Under a robot's chassis plate, this bearing block carries the swing arm of one driven wheel on a 10 mm pin. Taking the pin's centre as datum, with y toward the rear, the plate's underside is at z 44 and has M5 threads at x ±18, y 18 and 36, reached from below; the arm's fork is 62.6 mm wide inside, closes round the front 18 mm ahead of the pin and reaches 14 mm above and below it. The tyre meets the floor 130 mm behind, 57 mm to one side and 48 mm below, and brings up to 35 N of thrust, 67 N of sideways scrub and 167 N of load, which a buffer takes up 130 mm behind and 11 mm to the same side, while the arm swings about 4° each way without greasing; 200 blocks a year.

Scrub and thrust twist the block by 67 × 0.13 + 35 × 0.057 = 10.7 N m, and load and scrub tilt it by 167 × 0.046 + 67 × 0.048 = 10.9 N m, so the pin needs supports far apart. The block fills the fork: 60 mm long, with a flanged plastic bush in each end. Their middles are 52 mm apart, which makes about 220 N level and 210 N upright, together some 310 N each. On 10 × 10 mm that is 3.1 MPa, light for a dry bush. The 1 mm flanges take the side load and leave 0.3 mm of play at each end.

It is milled from 6061-T6, and the 12 mm bore goes through from one end so that both bushes line up.

The lug round the bore is 24 mm thick, which leaves 6 mm to the fork's closed front. The 13 mm foot extends only rearward, clear of that front, and its four screws can be driven up between the fork's cheeks.

The part in OpenSCAD (millimetres):

```openscad
// Pivot block. The origin lies in the middle of the bore.

$fn = 96;
eps = 0.01;

SIDES = [1, -1];  // left, right
CLEAR_M5 = 5.5;
STEEL_T = 3;
RIM_Z = 95;
PLATE_Z = RIM_Z - STEEL_T;
PIVOT_Z = 48;
BLOCK = [60, 56, 56];
BLOCK_LUG = 24;
BLOCK_FOOT = 13;
BLOCK_SCREWS = [36, 18];
BLOCK_SCREWS_AT = 27;
BUSH_OD = 12;
BORE_CHAMFER = 0.5;


module grid(width, height, x = 0, y = 0) {
    for (s = SIDES, k = SIDES)
        translate([x + s * width / 2, y + k * height / 2, 0])
            children();
}

// A box that hangs down from z = 0, centred in x and y
module hanging_box(size) {
    translate([-size[0] / 2, -size[1] / 2, -size[2]])
        cube(size);
}

// The bore along x, with a chamfer at each mouth
module bore(r, length, c) {
    h = length / 2;
    rotate([90, 0, 90])
        rotate_extrude()
            polygon([
                [0, -h - eps],
                [r + c + eps, -h - eps],
                [r, -h + c],
                [r, h - c],
                [r + c + eps, h + eps],
                [0, h + eps]
            ]);
}

module block() {
    difference() {
        translate([0, 0, PLATE_Z - PIVOT_Z])
            difference() {
                union() {
                    hanging_box([BLOCK[0], BLOCK_LUG, BLOCK[2]]);
                    translate([0, (BLOCK[1] - BLOCK_LUG) / 2, 0])
                        hanging_box([BLOCK[0], BLOCK[1], BLOCK_FOOT]);
                }
                grid(BLOCK_SCREWS[0], BLOCK_SCREWS[1], 0, BLOCK_SCREWS_AT)
                    translate([0, 0, -BLOCK_FOOT - eps])
                        cylinder(h = BLOCK_FOOT + 2 * eps, r = CLEAR_M5 / 2);
            }
        bore(BUSH_OD / 2, BLOCK[0], BORE_CHAMFER);
    }
}

block();
```
